At the end of each drone arm one body has to hold the motor, its controller and the arm's tube. Datum: the rotor's axis, and z = 0 at the tube's centre line; sizes in mm.

- Tube: 29.8 outside, from one side, ending 45 from the axis. It must not turn, and has two 4.2 holes on top for that, 68 and 88 from the axis. The controller's supply and signal leads come through it, and on through a rubber bush in a 22 hole.
- Two bearings 12 × 24 × 6, undersides at z = 9 and 33, put in from above with a spacer 18 long between their outer rings.
- Stator: 32 bore, 20 high, bonded on at z = 20.
- Rotor skirt: 88.6 outside, from z = 20 upward.
- Controller: 60 across with a 32 hole through its middle, 12 high, top at z = 12, two M3 screws on a 23 radius. Its capacitors and the motor's socket hang below it, to z = -10.
- A round cover with vents and drain holes closes the body at z = -12, held by four M3 screws on a 35.5 radius, at 45° to the tube.

The motor leads, on a 20 × 7 plug, pass up from the controller, and cooling air takes the same way. The rotor lifts with up to 170 N and twists with 5.7 N m. Rain gets in. 12,000 a year.

So many seats in one body, 12,000 times a year, call for a die casting in A380. The die parts at the tube's centre plane, one slide cores the tube's seat, and walls have draft. Seats, the circlip groove, air ways and screw holes are cut afterwards.

A shell 86 mm across with 3 mm walls houses the controller. It ends at z = 19, 1 mm under the turning skirt. From its 3 mm deck rises a tower, 32 mm outside for the stator and 24 mm inside for the bearings. They rest on a lip, and a circlip groove above holds them.

The neck grips 57 mm of tube. At its mouth the thrust bends with 170 × 0.102 = 17 N m. The neck is slit and closed by four M3 screws, and two M4 screws enter the tube so that it can't turn.

Three curved slots, 9 mm wide, let the air up through the deck; one also passes the plug.

CAD program (build123d, mm):

```python
"""Pod base. Controller housing, bearing tower and slit tube clamp in one die casting."""

from math import cos, radians, sin, tan
from build123d import *

CLEAR = {3: 3.4, 4: 4.5, 5: 5.5}
LEAD = 0.5  # lead-in chamfers
TUBE_SEAT = 29.85
LUG_HALF = 6
BASE_R, BASE_BOTTOM, BASE_TOP, BASE_WALL, BASE_DRAFT = 43, -12, 19, 3, 1.5
DECK_BOTTOM, DECK_TOP, CAST_STOCK, CAST_FILLET = 12, 15, 0.4, 1
NECK_R, NECK_END, NECK_FLOOR, NECK_HOLE, NECK_SLIT, NECK_SLIT_L = 18.5, -102, -45, 22, (3.2, 2.4), 30
NECK_LUG, NECK_PINCH_X, NECK_PINCH_Y = (-100, -76, 26), (-94, -82), 22
NECK_PAD, NECK_PEG_X, NECK_COLLAR = (-99, -56, 5, 19.5), (-88, -68), (20.5, 3.5)
COVER_SCREW_R = 35.5
COVER_BOSS_R = 3
COVER_THREAD = 8
COVER_ANGLES = (45, 135, 225, 315)
BEARING_OD = 24
BEARING_W = 6
BEARING_Z = (9, 33)
LIP_D, LIP_BOTTOM, TOWER_D, TOWER_TOP, SHOULDER_D = 20, 7, 32, 42, 38
GROOVE_D = 25.2
GROOVE_W = 1.3
STATOR_Z = 20
DECK_VENT_R, DECK_VENT_W, DECK_VENT_ARC, DECK_VENT_ANGLES = 33.5, 9, 44, (-90, 0, 90)  # the middle one also passes the phase leads and their plug
ESC_SCREW_R = 23
ESC_SCREW_ANGLES = (45, 225)
BEARING_PRESS = 0.01
UP = (Align.CENTER, Align.CENTER, Align.MIN)
DOWN = (Align.CENTER, Align.CENTER, Align.MAX)


def polar(r, angle, side=0):
    """The point r out along a direction, and side to the left of it."""
    c, s = cos(radians(angle)), sin(radians(angle))
    return (r * c - side * s, r * s + side * c)


def nearest(shapes, *points):
    return [min(shapes, key=lambda s: (s.center() - Vector(p)).length) for p in points]


COVER_SCREWS = [polar(COVER_SCREW_R, a) for a in COVER_ANGLES]
ESC_SCREWS = [polar(ESC_SCREW_R, a) for a in ESC_SCREW_ANGLES]
NECK_PINCHES = [(x, s * NECK_PINCH_Y) for x in NECK_PINCH_X for s in (-1, 1)]


def pod_casting():
    """The pod base as it leaves the die, parted at the tube's centre plane."""
    lean, core = tan(radians(BASE_DRAFT)), tan(radians(2))
    inner, tower, bore = BASE_R - BASE_WALL, TOWER_D / 2 + CAST_STOCK, BEARING_OD / 2 - CAST_STOCK
    with BuildPart() as neck:
        with BuildSketch(Plane.YZ.offset(NECK_END)):
            Circle(NECK_R)
        extrude(amount=-NECK_END - BASE_R / 2)
        with BuildSketch():
            r, wide = NECK_COLLAR
            Polygon((NECK_END, 0), (NECK_END + wide + 1, 0), (NECK_END + wide + 1, NECK_R - 0.5), (NECK_END + wide, r), (NECK_END, r), align=None)
        revolve(axis=Axis.X)
        with BuildSketch():
            with Locations(((NECK_LUG[0] + NECK_LUG[1]) / 2, 0)):
                RectangleRounded(NECK_LUG[1] - NECK_LUG[0], 2 * NECK_LUG[2], 3)
        extrude(amount=LUG_HALF, both=True, taper=2)
        with BuildSketch(Plane.XY.offset(NECK_PAD[3] - 3)):
            with Locations(((NECK_PAD[0] + NECK_PAD[1]) / 2, 0)):
                SlotOverall(NECK_PAD[1] - NECK_PAD[0], 2 * NECK_PAD[2])
        extrude(amount=3, taper=3)
        Cylinder(inner + 1, 4 * NECK_R, mode=Mode.SUBTRACT)
        with Locations((0, 0, BASE_BOTTOM)):
            Cone(BASE_R + 1, BASE_R + 0.3, 10, align=DOWN, mode=Mode.SUBTRACT)
    with BuildPart() as casting:
        with BuildSketch(Plane.XZ) as section:
            roots = [(inner - 0.4, DECK_TOP), (SHOULDER_D / 2 + 0.3, DECK_TOP), (14.3, DECK_BOTTOM), (inner - (DECK_BOTTOM - BASE_BOTTOM) * core, DECK_BOTTOM)]
            Polygon((inner, BASE_BOTTOM), (BASE_R + BASE_BOTTOM * lean, BASE_BOTTOM), (BASE_R, 0), (BASE_R - BASE_TOP * lean, BASE_TOP), (inner - 0.2, BASE_TOP), *roots[:2],
                    (SHOULDER_D / 2, STATOR_Z + CAST_STOCK), (tower + 0.4, STATOR_Z + CAST_STOCK), (tower, TOWER_TOP + CAST_STOCK), (bore, TOWER_TOP + CAST_STOCK),
                    (bore - 0.7, BEARING_Z[0] + CAST_STOCK), (LIP_D / 2 + 0.1, BEARING_Z[0] + CAST_STOCK), (LIP_D / 2, LIP_BOTTOM), (14, LIP_BOTTOM), *roots[2:], align=None)
            fillet(nearest(section.vertices(), *roots), CAST_FILLET)
        revolve(axis=Axis.Z)
        add(neck.part)
        for angle in COVER_ANGLES:
            with BuildSketch(Plane((0, 0, BASE_BOTTOM), x_dir=polar(1, angle))):
                with Locations((COVER_SCREW_R, 0)):
                    Circle(COVER_BOSS_R)
                    Rectangle(inner + 1 - COVER_SCREW_R, 2 * COVER_BOSS_R, align=(Align.MIN, Align.CENTER))
            extrude(amount=DECK_BOTTOM - BASE_BOTTOM + 1, taper=-1)
        add(pod_slide_core(), mode=Mode.SUBTRACT)
    return casting.part


def pod_slide_core():
    """What the die's slide leaves hollow in the neck: the tube's seat with its stock, the cable way and the slit."""
    r, floor = TUBE_SEAT / 2 - CAST_STOCK, NECK_FLOOR - CAST_STOCK
    with BuildPart() as core:
        with BuildSketch():
            Polygon((NECK_END, 0), (floor + 9, 0), (floor + 9, NECK_HOLE / 2 - 0.4), (floor, NECK_HOLE / 2), (floor, r - 1), (NECK_END, r), align=None)
        revolve(axis=Axis.X)
        with BuildSketch(Plane.XZ):
            (mouth, tip), end = NECK_SLIT, NECK_END + NECK_SLIT_L
            Polygon((NECK_END, -mouth / 2), (end, -tip / 2), (end, tip / 2), (NECK_END, mouth / 2), align=None)
        extrude(amount=NECK_LUG[2] + 4, both=True)
    return core.part


casting = pod_casting()
with BuildPart() as base:
    add(casting)
    with BuildSketch(Plane.XZ):  # stator seat, bearing bore and circlip groove
        r, groove = (BEARING_OD - BEARING_PRESS) / 2, BEARING_Z[1] + BEARING_W
        Polygon((0, BEARING_Z[0]), (r, BEARING_Z[0]), (r, groove), (GROOVE_D / 2, groove), (GROOVE_D / 2, groove + GROOVE_W), (r, groove + GROOVE_W), (r, TOWER_TOP - LEAD), (r + LEAD, TOWER_TOP),
                (TOWER_D / 2 - LEAD, TOWER_TOP), (TOWER_D / 2, TOWER_TOP - LEAD), (TOWER_D / 2, STATOR_Z), (SHOULDER_D / 2 + 2, STATOR_Z), (SHOULDER_D / 2 + 2, TOWER_TOP + 2), (0, TOWER_TOP + 2), align=None)
    revolve(axis=Axis.Z, mode=Mode.SUBTRACT)
    with BuildSketch():  # tube seat
        r = TUBE_SEAT / 2
        Polygon((NECK_END, 0), (NECK_FLOOR, 0), (NECK_FLOOR, r), (NECK_END + LEAD, r), (NECK_END, r + LEAD), align=None)
    revolve(axis=Axis.X, mode=Mode.SUBTRACT)
    with Locations(NECK_PINCHES):
        Cylinder(3 / 2, 2 * LUG_HALF, align=DOWN, mode=Mode.SUBTRACT)
        Cylinder(CLEAR[3] / 2, 2 * LUG_HALF, align=UP, mode=Mode.SUBTRACT)
    with Locations([(x, 0) for x in NECK_PEG_X]):
        Cylinder(4 / 2, 2 * NECK_R, align=UP, mode=Mode.SUBTRACT)
    with BuildSketch(Plane.XY.offset(DECK_BOTTOM - 0.5)):  # air ways up to the windings
        for angle in DECK_VENT_ANGLES:
            SlotArc(Edge.make_circle(DECK_VENT_R, start_angle=angle - DECK_VENT_ARC / 2, end_angle=angle + DECK_VENT_ARC / 2), DECK_VENT_W)
    extrude(amount=DECK_TOP - DECK_BOTTOM + 1, dir=(0, 0, 1), mode=Mode.SUBTRACT)
    with Locations(ESC_SCREWS):
        Hole(3 / 2)
    with Locations([(x, y, BASE_BOTTOM) for x, y in COVER_SCREWS]):
        Cylinder(3 / 2, COVER_THREAD, align=UP, mode=Mode.SUBTRACT)

result = base.part
```
